The bonnet of a gate valve is bolted to the open mouth of a welded housing. This part takes the bolts on the pump side; 1,000 a year.

Measure from the centre of the mouth. The part sits on the outside of a 304 wall, 142 mm wide, whose outer face is 14 mm from the middle plane. Its front must finish in one plane with the wall's end, where a copper seal lies. The seal line is 12.5 mm from the middle plane. There is room outward to 35 mm.

Five M8 screws enter 8 mm deep, 21.5 mm from the middle plane, at 0, ±48 and ±64 mm across. Each pulls with 12.5 kN. A 4 mm dowel sits firmly at 24 mm from the plane and 30 mm to one side, and locates the bonnet.

Behind, two 304 ribs 5 mm wide butt at ±55.5 mm. The joint is baked at 200 °C and reopened at services.

Five screws at 12.5 kN need deep threads beside a thin wall, so I add a bar: 142 mm long, 20 mm high and 11.6 mm thick. It is laser-cut from 12 mm plate in 304 and welded to the wall. Then 0.4 mm is ground off together with the wall's end, which brings both into one plane for the copper.

The screws use 8 mm of thread. Over that cylinder the shear is about 12,500 / (π × 8 × 8) = 62 MPa.

All holes go straight through. The bar lies outside the seal line, so they cannot leak into the vacuum, and they are easy to tap and clean. The holes at 48 and 64 mm come out on either side of the rib behind.

The dowel hole is 3.98 mm, a press fit for the 4 mm pin. The outer corners are bevelled 2 mm.

The model, in FreeCAD:

```python
"""Rear body flange. z = 0 is its back, 11.6 mm behind the centre of the mouth; z points out of the mouth."""

import FreeCAD as App
import Part
from FreeCAD import Vector

MOUTH_X = 233.5
SEAT_Y = 11
WALL = 3
WALL_Y = SEAT_Y + WALL
CROSS_W = 142
CROSS_BEVEL = 2
RIB_Y = 34
PLATE_T = 12
MOUTH_STOCK = 0.4  # ground off walls, rails and flanges together, after welding
FLANGE_X = MOUTH_X + MOUTH_STOCK - PLATE_T
BONNET_SCREWS = [(y, z) for y in (-21.5, 21.5) for z in (-64, -48, 0, 48, 64)]
DOWEL_HOLE = 3.98
DOWELS = [(-24, 24), (24, -30)]


def bar_outline(side):
    """A bar across the front (-1) or rear (1) wall."""
    half = CROSS_W / 2
    points = [
        (WALL_Y, -half),
        (RIB_Y - CROSS_BEVEL, -half),
        (RIB_Y, -half + CROSS_BEVEL),
        (RIB_Y, half - CROSS_BEVEL),
        (RIB_Y - CROSS_BEVEL, half),
        (WALL_Y, half),
    ]
    points.append(points[0])
    return Part.Face(Part.makePolygon([Vector(side * x, y, 0) for x, y in points]))


side = 1

thickness = MOUTH_X - FLANGE_X
flange = bar_outline(side).extrude(Vector(0, 0, thickness))
holes = []
for d, places in ((8, BONNET_SCREWS), (DOWEL_HOLE, DOWELS)):
    for y, z in places:
        if y * side > 0:
            holes.append(Part.makeCylinder(d / 2, thickness + 2, Vector(y, z, -1)))

result = flange.cut(holes)
Part.show(result)
```
